Under the deck of a laboratory instrument, a stepper motor turns two magnets that drag a stir bar round in the vessel above. This part hangs the motor from the deck. Heights are from the motor's mounting face, with the shaft pointing up. The motor is 42.3 mm square, with a pilot 22 mm across and 2 mm high, and four M3 holes on a 31 mm square, tapped 4.5 mm deep for 6 mm screws with 0.8 mm spring washers. Four plastic bosses on the deck end 16 mm up, on a 70 x 28 mm pattern, and take 2.9 mm tapping screws from below. The magnet rotor spins inside: a 13 mm hub from 12.5 mm up, and a 32 mm disc from 18 mm. The load is 0.15 kg at three times its weight, with 0.14 N m of torque. Yearly need: 1,500.

Steel would draw the magnets, so this is 1.5 mm aluminium 5052, which also folds well. The loads are small: 140 N mm shared by four screws 37.7 mm from the shaft is about 1 N each.

The bosses end 16 mm above the motor's face, which makes the section a hat. A flat web sits on the motor, two walls rise from it, and flanges turn outward with their tops at 16 mm. The walls stand 49 mm apart inside, round the rotor's 13 mm hub, and its 32 mm disc turns 2 mm above the flanges. The flange screws sit 35 mm to the side of the shaft and the motor's side is at 21 mm, so a driver comes up past it freely.

A 22.2 mm bore centres the plate on the pilot. With 1.5 mm of sheet and the washer, a 6 mm screw enters the motor by 3.7 mm of its 4.5. All screw holes are 3.4 mm and clear of the bends, so they can be laser-cut in the flat.

The model, in FreeCAD:

```python
"""Motor plate."""

import FreeCAD as App
import Part
from FreeCAD import Vector

SHEET = 1.5
BEND_R = 1.5
CLEAR_M3 = 3.4
MOTOR_SCREWS = (31, 31)
MOTOR_BOSS = (22, 2)
PLATE, PLATE_WELL, PLATE_RISE, PLATE_HOLES = (82, 42), 52, 14.5, (70, 28)


def corners(size, at=(0, 0)):
    return [(at[0] + i * size[0] / 2, at[1] + j * size[1] / 2) for i in (-1, 1) for j in (-1, 1)]


def rounded(points):
    """A face through (u, v) or (u, v, corner radius) points."""
    # u runs along x and v along z; the rounded corners are square
    places = [Vector(p[0], 0, p[1]) for p in points]
    bends = []
    for i, p in enumerate(points):
        corner = places[i]
        start = middle = end = corner
        if len(p) == 3:
            radius = p[2]
            start = corner + (places[i - 1] - corner).normalize() * radius
            end = corner + (places[(i + 1) % len(places)] - corner).normalize() * radius
            centre = start + end - corner
            middle = centre + (corner - centre).normalize() * radius
        bends.append((start, middle, end))
    edges = []
    for i, (start, middle, end) in enumerate(bends):
        edges.append(Part.LineSegment(bends[i - 1][2], start).toShape())
        if len(points[i]) == 3:
            edges.append(Part.Arc(start, middle, end).toShape())
    return Part.Face(Part.Wire(edges))


PLATE_BORES = [(0, 0, MOTOR_BOSS[0] + 0.2)] + [(*p, CLEAR_M3) for p in corners(MOTOR_SCREWS)]

well, tip, top, outer = PLATE_WELL / 2, PLATE[0] / 2, PLATE_RISE + SHEET, BEND_R + SHEET
profile = rounded([
    (0, 0),
    (well, 0, outer),
    (well, PLATE_RISE, BEND_R),
    (tip, PLATE_RISE),
    (tip, top),
    (well - SHEET, top, outer),
    (well - SHEET, SHEET, BEND_R),
    (0, SHEET),
])
half = profile.translated(Vector(0, -PLATE[1] / 2, 0)).extrude(Vector(0, PLATE[1], 0))
plate = half.fuse(half.mirror(Vector(0, 0, 0), Vector(1, 0, 0))).removeSplitter()
for x, y, d in PLATE_BORES + [(*p, CLEAR_M3) for p in corners(PLATE_HOLES)]:
    plate = plate.cut(Part.makeCylinder(d / 2, top, Vector(x, y, 0)))

result = plate
Part.show(result)
```
